A micro servo's output is turned by this double gear, which spins freely on a fixed, hardened 1.0 mm pin and meshes twice with the axis 5.82 mm beside it (0.02 of that is play): a 13-tooth pinion, module 0.2, shift +0.4, drives it at 13/45, and it drives the 36-tooth output wheel, module 0.25, shift -0.2, at 1/3.6. Heights on the pin start at the end face of the gear below: the driving pinion ends at 1.25 mm, the output wheel lies from 1.4 to 3.8, the cover's boss closes the space at 3.95, and a neighbouring wheel's top is at -0.3. The worst stall puts 88 N on the output mesh, reversing, and it turns at up to 370 rpm in grease, and 100,000 a year are wanted.

88 N on teeth of module 0.25 presses their flanks hard, so the gear is moulded from 42CrMo4 powder, sintered and hardened.

To reach 5.80 mm plus play with the 36-tooth wheel at 3.6:1, the pinion has ten teeth and a shift of +0.4. The shift thickens their roots and keeps them from undercut. It stands 2.75 mm tall above the wheel, so it covers all but 0.1 mm of the output's 2.4 mm face even when the gear sinks. With a root circle of 2.07 mm and a 1.03 mm reamed bore, 0.52 mm of steel lies under the teeth.

The wheel has 45 teeth, shift -0.4, and is 1.0 mm thick. That leaves 0.35 mm to the wheels above and below, which overlap it in plan. The whole gear is 3.85 mm long, with 0.05 mm free at each end, and a plain hub takes the rubbing at the top.

CAD program (CadQuery, mm):

```python
"""Third gear. The solid's z = 0 is its lower end face, 0.05 above the brief's zero; Z_DECK and the levels worked from it are heights in the servo."""

import math
import cadquery as cq


class Gear:
    def __init__(self, module, teeth, shift, addendum=1):
        self.module = module
        self.teeth = teeth
        self.shift = shift
        self.addendum = addendum


Z_DECK = 15.7
PRESSURE_ANGLE = 20
BACKLASH = 0.01
END_PLAY, WHEEL_GAP, HUB_H = 0.05, 0.35, 0.1  # each stack floats by three end plays, which leaves 0.15 between wheels at the least
THIRD_WHEEL = Gear(0.2, 45, -0.4)
THIRD_PINION = Gear(0.25, 10, 0.4, 0.95)
FIRST_FACE, SECOND_FACE, THIRD_FACE, OUTPUT_FACE = 0.6, 0.7, 1.0, 2.4
RUN, BREAK = 0.03, 0.1  # running play, broken edge


def tip_d(gear):
    return gear.module * (gear.teeth + 2 * (gear.shift + gear.addendum))


def root_d(gear):
    return gear.module * (gear.teeth + 2 * (gear.shift - 1.25))


Z_FIRST = Z_DECK + 0.2
Z_SECOND = Z_FIRST + FIRST_FACE + WHEEL_GAP
Z_THIRD = Z_SECOND + SECOND_FACE + WHEEL_GAP
Z_OUTPUT = Z_THIRD + THIRD_FACE + WHEEL_GAP
Z_PIN_BOSS = Z_OUTPUT + OUTPUT_FACE + HUB_H + END_PLAY
THIRD_LENGTH = Z_PIN_BOSS - END_PLAY - Z_THIRD
PIN_D = 1.0


def polar(r, angle):
    return r * math.cos(angle), r * math.sin(angle)


def teeth(gear):
    """Outline of an involute gear with round roots and a tooth on +X."""
    alpha, pitch = math.radians(PRESSURE_ANGLE), 2 * math.pi / gear.teeth
    r_pitch = gear.module * gear.teeth / 2
    r_base, r_root, r_tip = r_pitch * math.cos(alpha), root_d(gear) / 2, tip_d(gear) / 2
    thickness = gear.module * (math.pi / 2 + 2 * gear.shift * math.tan(alpha)) - BACKLASH

    def half_angle(r):
        roll = math.acos(min(r_base / r, 1))
        return thickness / (2 * r_pitch) + math.tan(alpha) - alpha - math.tan(roll) + roll

    r_start = max(r_base, r_root + gear.module / 4)
    radii = [r_start + (r_tip - r_start) * (k / 4) ** 1.5 for k in range(5)]
    foot = half_angle(r_start)
    outline = cq.Workplane("XY").moveTo(*polar(r_start, -foot))
    for k in range(gear.teeth):
        middle = k * pitch
        rising = [polar(r, middle - half_angle(r)) for r in radii]
        falling = [polar(r, middle + half_angle(r)) for r in reversed(radii)]
        outline = (
            outline.spline(rising[1:], includeCurrent=True)
            .threePointArc(polar(r_tip, middle), falling[0])
            .spline(falling[1:], includeCurrent=True)
            .threePointArc(polar(r_root, middle + pitch / 2), polar(r_start, middle + pitch - foot))
        )
    return outline.close()


wheel = THIRD_WHEEL
face = THIRD_FACE
pinion = THIRD_PINION
length = THIRD_LENGTH
shaft = PIN_D
turn = 180 / THIRD_PINION.teeth

wheel_body = teeth(wheel).extrude(face).rotate((0, 0, 0), (0, 0, 1), 180 / wheel.teeth)
pinion_body = (
    teeth(pinion)
    .extrude(length - HUB_H - face)
    .rotate((0, 0, 0), (0, 0, 1), turn)
    .translate((0, 0, face))
)
hub = (
    cq.Workplane("XY")
    .workplane(offset=length - HUB_H)
    .circle((root_d(pinion) - RUN) / 2)
    .extrude(HUB_H)
)

result = (
    wheel_body.union(pinion_body)
    .union(hub)
    .faces("<Z")
    .workplane(origin=(0, 0, 0))
    .cskHole(shaft + RUN, shaft + RUN + 2 * BREAK, 90)
)
```
